This plate closes the nose of an electricity meter and holds its button and two light pipes. Take the centre of the nose as x, y zero and the plate's seat as z zero, forward positive.
- Housing: cheeks at x ±21.2, nose edges y ±22.3, face at z 2 with 1.5 mm bevels. Behind the seat a mouth at y ±20.3 narrows to ±20.235 at z −7.45, then opens to ±20.85 behind a ledge.
- Circuit board 41.8×40, front z −5.85, resting on shelves along its sides. It needs holding down. Edge notches 6.5 wide and 1.6 deep at x ±15 (top) and ±9 (bottom).
- Light pipes at x −17.4, y 13.4 and 8.4: 2.5×2.0 over their crush ribs, shoulders 4×3.4 behind. Light mustn't cross between them.
- Button at x 13, y −14: 5.5×4, corner radius 1, sliding; flange 9×7.5 behind.

It is fitted by hand from the front, without tools. Indoors, −20 to 55 °C, flame-retardant. 50,000 a year.

Hand fitting without tools means snaps, so I mould the plate and its legs as one piece in PC-ABS V0. It measures 42.1 × 44.2 × 2 mm, which leaves 0.15 mm at each cheek, and its top and bottom edges are bevelled to carry on the nose's bevel.

Four legs, 5 mm wide and 1 mm thick, pass through the board's notches and catch behind the ledge. Each bends about 0.47 mm over 7.65 mm, so the root strain is 3 × 1 × 0.47 / (2 × 7.65²) = 1.2 %. The unequal notch spacing keeps the plate from going in upside down.

Ribs along both sides end 0.2 mm above the board and keep it on its shelves. The pipe holes are 2.4 × 1.9 mm, so the crush ribs grip. A 1 mm baffle stands between the pipes. The button's hole has 0.2 mm of play all round. Two slides in the tool form the leg barbs.

The part in FreeCAD (millimetres):

```python
"""Front plate. z counts from the back of the meter, so the plate's seat is at z 63.5."""

import math

import FreeCAD as App
import Part
from FreeCAD import Vector

SIDE = 22.5
DEPTH = 65.5
NOSE = 22.5  # DIN 43880 panel window
SKIRT = 1.3
NOSE_CHAMFER = 1.5
DRAFT = 0.5
PLAY = 0.2
INNER_X = SIDE - SKIRT
PLATE_T = 2
PLATE_Z, PLATE_X, PLATE_Y = DEPTH - PLATE_T, INNER_X - 0.15, NOSE - 2 * PLAY
LIGHTS, LIGHT_W, LIGHT_H = [(-17.4, 13.4), (-17.4, 8.4)], 2.4, 1.9
BUTTON = (13, -14)
BUTTON_W = 5.5
BUTTON_H = 4
BUTTON_R = 1
FLANGE_T = 1.4
LASH = 0.15
SWITCH_H = 4.3
MOUTH_Y, LEG_W, LEG_T, LEG_BARB, LEG_X = 20.3, 5, 1, 0.6, (15, 9)
BOARD_T = 1.6
FRONT_TOP = PLATE_Z - FLANGE_T - LASH - SWITCH_H
FRONT_Z = FRONT_TOP - BOARD_T
GAP = 0.3
ENDS = [0, 180]


def both(half, middle=0):
    return middle - half, middle + half


def turned(shape, end):
    return shape.rotated(Vector(0, 0, 0), Vector(0, 0, 1), end)


def block(x, y, z):
    """A block over the ranges x and y at z[0], which narrows toward z[1]."""
    wires = []
    for level, inset in ((z[0], 0), (z[1], abs(z[1] - z[0]) * math.tan(math.radians(DRAFT)))):
        x0, x1 = x[0] + inset, x[1] - inset
        y0, y1 = y[0] + inset, y[1] - inset
        wires.append(Part.makePolygon([
            Vector(x0, y0, level), Vector(x1, y0, level),
            Vector(x1, y1, level), Vector(x0, y1, level), Vector(x0, y0, level)]))
    return Part.makeLoft(wires, True, True)


def prism(points, span):
    """A polygon on the YZ plane, extruded over a span of its normal."""
    corners = [Vector(span[0], y, z) for y, z in points]
    face = Part.Face(Part.makePolygon(corners + corners[:1]))
    return face.extrude(Vector(span[1] - span[0], 0, 0))


def window(centre, width, height, radius):
    """A rounded rectangle through the plate."""
    box = Part.makeBox(width, height, PLATE_T,
                       Vector(centre[0] - width / 2, centre[1] - height / 2, PLATE_Z))
    upright = [e for e in box.Edges if e.BoundBox.ZLength > PLATE_T / 2]
    return box.makeFillet(radius, upright)


plate = Part.makeBox(2 * PLATE_X, 2 * PLATE_Y, PLATE_T, Vector(-PLATE_X, -PLATE_Y, PLATE_Z))
top_edges = [e for e in plate.Edges
             if e.CenterOfMass.z > DEPTH - 0.01 and abs(e.CenterOfMass.y) > PLATE_Y / 2]
plate = plate.makeChamfer(NOSE_CHAMFER - PLAY, top_edges)
for light in LIGHTS:
    plate = plate.cut(window(light, LIGHT_W, LIGHT_H, 0.5))
plate = plate.cut(window(BUTTON, BUTTON_W + 2 * PLAY, BUTTON_H + 2 * PLAY, BUTTON_R + PLAY))

(x, upper), (_, lower) = LIGHTS
parts = [block((-PLATE_X + 1, x + 2), both(0.5, (upper + lower) / 2), (PLATE_Z, FRONT_TOP + GAP))]  # baffle between the lights
y, z = MOUTH_Y - PLAY, FRONT_Z - PLAY
for end, leg_x in zip(ENDS, LEG_X):
    rail = block((PLATE_X - 1.3, PLATE_X - PLAY), both(17), (PLATE_Z, FRONT_TOP + PLAY))  # keeps the board down
    parts.append(turned(rail, end))
    for x in both(leg_x):  # snap legs
        leg = prism([(y, PLATE_Z), (y, z), (y + LEG_BARB, z), (y + LEG_BARB, z - 0.5), (y, z - 2),
                     (y - LEG_T + 0.1, z - 2), (y - LEG_T, PLATE_Z)], both(LEG_W / 2, x))
        for edge in both(LEG_W / 2 + 0.5, x):  # draft on the leg's edges
            leg = leg.cut(block(both(0.6, edge), both(2, y), (z - 2, PLATE_Z)))
        parts.append(turned(leg, end))

result = plate.multiFuse(parts).removeSplitter()
Part.show(result)
```
